The gantry's rear foot rests on two rail blocks. Datum: rail axis y = 0, outward positive; x = 0 midway between blocks.

Below: blocks at x = ±240, each with four M6 threads, 35 x 35, 8 deep. Above: a 300 x 250 steel leg covering x = 25 to 325, y = -70 to 180, and a 10 mm upright guide plate at y = 24 to 34, left of the leg. The leg is a tube with 10 mm walls; the right block's screws sit inside it, and are tightened from above. Two 54.5 mm square air cylinders stand at x = -293 and -6, y = 70, on four M5 screws each, 38 x 38, pulling up 633 N apiece. Two 4 mm oil lines pass down near x = -169, y = 128.

The left block pushes up with about 1.1 kN. The front foot is pinned to its rail; this one must yield to small errors between the rails. Room: y = -90 to 240, x = ±350. 80 a year.

The left block lies 265 mm beyond the leg, so the plate works as a cantilever. In 24 mm steel, 278 mm wide, 1.1 kN bends it by FL³/3EI = 0.10 mm and the outer cylinder can add 0.08 mm, before the guide stiffens it. Half the thickness would give eight times that.

The plate measures 650 x 278. It ends flush with the leg at x = 325 and y = -70, and on the left it just takes in the outer cylinder.

Eight 6.6 mm holes for the M6 block screws leave 0.3 mm of play all round. There are no pin holes, so the foot settles where its own rail wants it. Eight M5 threads hold the cylinders, and a 72 mm hole passes the oil lines with room around them.

It is laser-cut from S235, ground on top, then drilled and tapped while loose. The underside is ground after welding, since the weld pulls it out of true.

The model, in build123d:

```python
"""Rear foot plate."""

from build123d import *

MID = 860  # middle of table and gantry, from the front face
SHEET = 2  # cladding and covers
CLEAR = {3: 3.4, 4: 4.5, 5: 5.5, 6: 6.6, 8: 9, 10: 11}
BLOCK_HOLES = 35
X_RAIL_Y = (MID - 520, MID + 520)
X_BLOCKS = 480
FOOT_W = 650
FOOT_FRONT = 130
FOOT_INNER = 410
FOOT_PLATE = 24
DRIVE_X = -169
DRIVE_Y = 232
PINION_HOLE = 72
ROLLER_X = (-335, -48)
CYLINDER_HOLES = 38
CYLINDER_Y = 270
YOKE_REACH = 42
UP = (0, 0, 1)
HIGH = (Align.CENTER, Align.CENTER, Align.MAX)


def facing(point, way):
    return Location(Plane(origin=point, z_dir=way))


def row(pitch, count):
    return [pitch * (k - (count - 1) / 2) for k in range(count)]


def grid(a, b, count_a=2, count_b=2):
    return [(u, v) for u in row(a, count_a) for v in row(b, count_b)]


def drill(points, way, d, depth):
    """Holes in a face that looks toward way."""
    with Locations(*[facing(p, way) for p in points]):
        Cylinder(d / 2, depth, align=HIGH, mode=Mode.SUBTRACT)


def rounded(plane, w, h, radius, at=(0, 0)):
    with BuildSketch(plane) as sketch:
        with Locations(at):
            RectangleRounded(w, h, radius)
    return sketch.sketch


X_BLOCK_SCREWS = [(x + u, v) for x in row(X_BLOCKS, 2) for u, v in grid(BLOCK_HOLES, BLOCK_HOLES)]
CYLINDER_X = [x + YOKE_REACH for x in ROLLER_X]
side = 1

outer, inner = (side * (X_RAIL_Y[0] - y) for y in (FOOT_FRONT + SHEET, FOOT_INNER))
with BuildPart() as plate:
    extrude(rounded(Plane.XY, FOOT_W, abs(outer - inner), 3, (0, (outer + inner) / 2)), amount=-FOOT_PLATE)
    drill([(x, y, 0) for x, y in X_BLOCK_SCREWS], UP, CLEAR[6], FOOT_PLATE)
    drill([(DRIVE_X, side * (X_RAIL_Y[0] - DRIVE_Y), 0)], UP, PINION_HOLE, FOOT_PLATE)  # for the oil lines
    drill([(x + u, side * (X_RAIL_Y[0] - CYLINDER_Y) + v, 0) for x in CYLINDER_X for u, v in grid(CYLINDER_HOLES, CYLINDER_HOLES)], UP, 5, FOOT_PLATE)

result = plate.part
```
